A robot's forearm tube is turned by this gear, with up to 1,900 N m either way, in oil. It sits on the tube's 90.09 mm ground seat; the iron tube has a 58 mm bore there. A 25 mm wide key, 45 mm long, stands 2.8 mm proud of the seat. The gear is clamped lengthwise between a shim, 100 x 120 mm, at the datum and a 110 mm lock nut that begins 50 mm from it. The driving pinion has 13 teeth of module 3 with a shift of +0.4, lies at 136.5 mm centres, and reaches from 25 to 63 mm. At assembly it is shifted slightly until the teeth have 0.02 mm of play. On the pinion's shaft a larger wheel, 159.3 mm across, turns from 6 to 24 mm. A cover closes the space at 66 mm. 400 are needed a year.

The centres give 2 x 136.5 / 3 − 13 = 78 teeth, with a shift of −0.4 to match the pinion. The awkward neighbour is the larger wheel, which comes within 56.9 mm of the tube's axis. So the hub is 110 mm across and passes it with 1.9 mm to spare, and web and teeth begin only at 26 mm, 2 mm beyond it. The teeth end at 62 mm, inside the pinion's width.

The hub is 50 mm long and takes the clamping between shim and nut. Behind it a recess, 200 mm across, makes room for the nut.

Its bore is 90 mm, so it is shrunk on with 0.09 mm. That gives about 26 MPa under the thin end of the hub and nearly twice that under the web, together over 2,200 N m at a friction of 0.12. The key is only a safeguard, and its broached way leaves 6.9 mm of hub at its middle and 5.3 mm at its corners.

Ten 25 mm holes lighten the web. The wheel is 16MnCr5, turned, hobbed and case-hardened, with the bore and the teeth ground afterwards, as hardening warps them by more than the 0.02 mm of play.

The model, in build123d:

```python
"""Roll wheel."""

import functools
import math
from collections import namedtuple
from build123d import *

Cut = namedtuple("Cut", "kind plane points d depth thread pitch", defaults=(0, 0))
Gear = namedtuple("Gear", "module teeth shift z0 z1 thinned", defaults=(0.03,))
Key = namedtuple("Key", "width height length sunk")
X, Y, Z = Vector(1, 0, 0), Vector(0, 1, 0), Vector(0, 0, 1)
DRILL_POINT, JIG_POINT = 140, 118


def facing(origin, out, x_dir=None):
    """The plane of a face; out points away from the metal."""
    return Plane(origin, x_dir or (Y if abs(Vector(out).X) > 0.9 else X), out)


def polar(radius, angle):
    return radius * math.cos(math.radians(angle)), radius * math.sin(math.radians(angle))


def circle_of(diameter, count, start=0):
    return [polar(diameter / 2, start + k * 360 / count) for k in range(count)]


def oblong(x0, x1, y0, y1, radius=0):
    return [(x0, y0, radius), (x1, y0, radius), (x1, y1, radius), (x0, y1, radius)]


def drilled(plane, points, d, depth):
    return Cut("drill", plane, points, d, depth)


def radial(radius, angle, height):
    """The plane that touches a cylinder about Z."""
    return facing((*polar(radius, angle), height), X.rotate(Axis.Z, angle), Z)


def tip(gear):
    return gear.module * (gear.teeth / 2 + 1 + gear.shift)


LEAD = 0.8  # lead-in chamfer
KEYS = {14: Key(5, 5, 20, 3), 18: Key(6, 6, 18, 3.5), 22: Key(6, 6, 14, 3.5), 28: Key(8, 7, 18, 4), 90: Key(25, 9, 45, 6.2)}  # DIN 6885, by shaft; the tube takes the low form
ROLL_WHEEL = Gear(3, 78, -0.4, 26, 62, 0.01)
WHEEL_SEAT = 90
WHEEL_HUB = 50
Turned = namedtuple("Turned", "outside inside", defaults=((),))  # a gap between two steps is a cone
ROLL_WHEEL_BLANK = Turned([(110, 0, ROLL_WHEEL.z0), (2 * tip(ROLL_WHEEL), ROLL_WHEEL.z0, ROLL_WHEEL.z1)], [(WHEEL_SEAT, 0, WHEEL_HUB), (200, WHEEL_HUB, ROLL_WHEEL.z1)])
ROLL_WHEEL_CUTS = {"web": drilled(Plane.XY.offset(WHEEL_HUB), circle_of(170, 10, 18), 25, WHEEL_HUB - ROLL_WHEEL.z0 + 1)}


def outline(points, plane=Plane.XY):
    """A polygon; a third number rounds that corner."""
    with BuildSketch(plane) as sketch:
        Polygon(*[p[:2] for p in points], align=None)
        for x, y, *radius in points:
            if any(radius):
                fillet(sketch.vertices().sort_by_distance((x, y))[0], radius[0])
    return sketch.sketch


def slot(long, wide, plane=Plane.XY):
    with BuildSketch(plane) as sketch:
        SlotOverall(long, wide)
    return sketch.sketch


def spun(profile, plane=Plane.XY):
    """A body of revolution from (radius, height) about the plane's normal."""
    with BuildPart() as body:
        revolve(outline(profile, Plane(plane.origin, plane.x_dir, -plane.y_dir)), Axis(plane.origin, plane.z_dir))
    return body.part


def each_cut(cuts):
    return [cut for entry in cuts.values() for cut in (entry if isinstance(entry, list) else [entry])]


def pilot_drill(cut):
    """Diameter and depth of the drill that opens a hole."""
    return {"tap": (round(cut.d - cut.pitch + 0.01, 1), cut.depth), "ream": (round(cut.d - 0.2, 1), cut.depth + 1), "gauge": (cut.d - 0.2, cut.depth)}.get(cut.kind, (cut.d, cut.depth))


def machine(cuts):
    """Cuts bores and holes out of the piece that is being built."""
    tools = []
    for cut in each_cut(cuts):
        r, (drill, deep) = cut.d / 2, pilot_drill(cut)
        point = [(drill / 2, -deep), (0, -deep - drill / 2 / math.tan(math.radians(DRILL_POINT / 2)))]
        wall = {
            "drill": [(r, 0), *point],
            "tap": [(r, 0), (r, -cut.thread), (drill / 2, -cut.thread), *point],
            "ream": [(r, 0), (r, -cut.depth), (drill / 2, -cut.depth), *point],
            **dict.fromkeys(("jig", "gauge"), [(r, 0), (r, -deep), (0, -deep - r / math.tan(math.radians(JIG_POINT / 2)))]),
            "seat": [(r + LEAD, 0), (r, -LEAD), (r, -cut.depth), (0, -cut.depth)],
        }.get(cut.kind, [(r, 0), (r, -cut.depth), (0, -cut.depth)])
        tool = spun([(0, 0.5), (wall[0][0], 0.5), *wall])
        tools += [cut.plane.location * Pos(x, y) * tool for x, y in cut.points]
    add(tools, mode=Mode.SUBTRACT)


def contour(steps, hollow=False, ends=(True, True)):
    """(radius, height) along the steps of a shaft or a bore, with a lead-in on each corner that stands out."""
    side, points = -1 if hollow else 1, []
    for k, (d, z0, z1) in enumerate(steps):
        for z, way, beside, free in ((z0, 1, steps[max(k - 1, 0):k], ends[0]), (z1, -1, steps[k + 1:k + 2], ends[1])):
            rise = side * (d - beside[0][0]) / 2 * (z in beside[0][1:]) if beside else free
            corner = [(d / 2 - side * 0.5, z), (d / 2, z + way * 0.5)] if rise >= 1 and z1 - z0 > 1.5 else [(d / 2, z + way * (0 < rise < 0.2))]
            points += corner[::way]
    return list(dict.fromkeys(points))


def section(piece):
    """Half the section of a turned piece, in the XZ plane."""
    low, high = piece.outside[0][1], piece.outside[-1][2]
    inside = [(0, low), (0, high)]
    if piece.inside:
        floor = piece.inside[0][1]
        inside = [(0, low), (0, floor)] * (floor > low) + contour(piece.inside, True, (floor == low, True))
    return outline(contour(piece.outside) + inside[::-1], Plane.XZ)


def half_tooth(module, teeth, shift, radius, backlash):
    """Half the angle that a 20 degree involute tooth takes up at a radius."""
    angle, pitch = math.radians(20), module * teeth / 2
    there = math.acos(min(pitch * math.cos(angle) / radius, 1))
    thick = module * (math.pi / 2 + 2 * shift * math.tan(angle)) - backlash
    return math.degrees(thick / 2 / pitch + math.tan(angle) - angle - math.tan(there) + there)


def toothed(gear, plane):
    """The outline of a spur gear, with a tooth on +X."""
    outer = tip(gear)
    root = outer - 2.25 * gear.module
    start = max(root, gear.module * gear.teeth / 2 * math.cos(math.radians(20)))
    flank = [(r, half_tooth(*gear[:3], r, gear.thinned)) for r in (start + (outer - start) * (k / 4) ** 1.5 for k in range(5))]
    step, foot, land = 360 / gear.teeth, flank[0][1], flank[-1][1]
    with BuildLine() as tooth:
        for side in (-1, 1):
            Spline(*[polar(r, side * a) for r, a in flank])
            if start > root:
                Line(polar(root, side * foot), polar(start, side * foot))
        ThreePointArc(polar(outer, -land), polar(outer, 0), polar(outer, land))
        ThreePointArc(polar(root, foot), polar(root, step / 2), polar(root, step - foot))
    return plane * Wire([edge.rotate(Axis.Z, k * step) for k in range(gear.teeth) for edge in tooth.edges()])


def key_seat(shaft, height):
    """The floor of the key's seat in a shaft."""
    return radial(shaft / 2 - KEYS[shaft].sunk, 0, height)


def keyway_top(shaft):
    return shaft / 2 - KEYS[shaft].sunk + KEYS[shaft].height + 0.3


def keyway(shaft, z0, z1):
    half = KEYS[shaft].width / 2
    extrude(outline(oblong(0, keyway_top(shaft), -half, half), Plane.XY.offset(z0)), z1 - z0, mode=Mode.SUBTRACT)


@functools.cache
def make_key(shaft):
    size = KEYS[shaft]
    with BuildPart() as key:
        extrude(slot(size.length, size.width), size.height)
    return key.part


piece = ROLL_WHEEL_BLANK
cuts = ROLL_WHEEL_CUTS
gear = ROLL_WHEEL
keys = ()
broached = True
grooves = ()

with BuildPart() as part:
    if gear:
        extrude(Face(toothed(gear, Plane.XY.offset(gear.z0))), gear.z1 - gear.z0, dir=Z)
        rim = 2 * tip(gear) - 5 * gear.module
        revolve(section(Turned([(rim if z0 == gear.z0 else d, z0, z1) for d, z0, z1 in piece.outside])), Axis.Z)
        if piece.inside:
            bore = contour(piece.inside, True, (piece.inside[0][1] == piece.outside[0][1], True))
            add(spun([(0, bore[0][1]), *bore, (0, bore[-1][1])]), mode=Mode.SUBTRACT)
    else:
        revolve(section(piece), Axis.Z)
    for root, z0, z1 in grooves:
        add(spun(oblong(root / 2, root, z0, z1)), mode=Mode.SUBTRACT)
    for shaft, height in keys:
        add(key_seat(shaft, height).location * make_key(shaft), mode=Mode.SUBTRACT)
    if broached:
        keyway(*piece.inside[0])
    if cuts:
        machine(cuts)

result = part.part
```
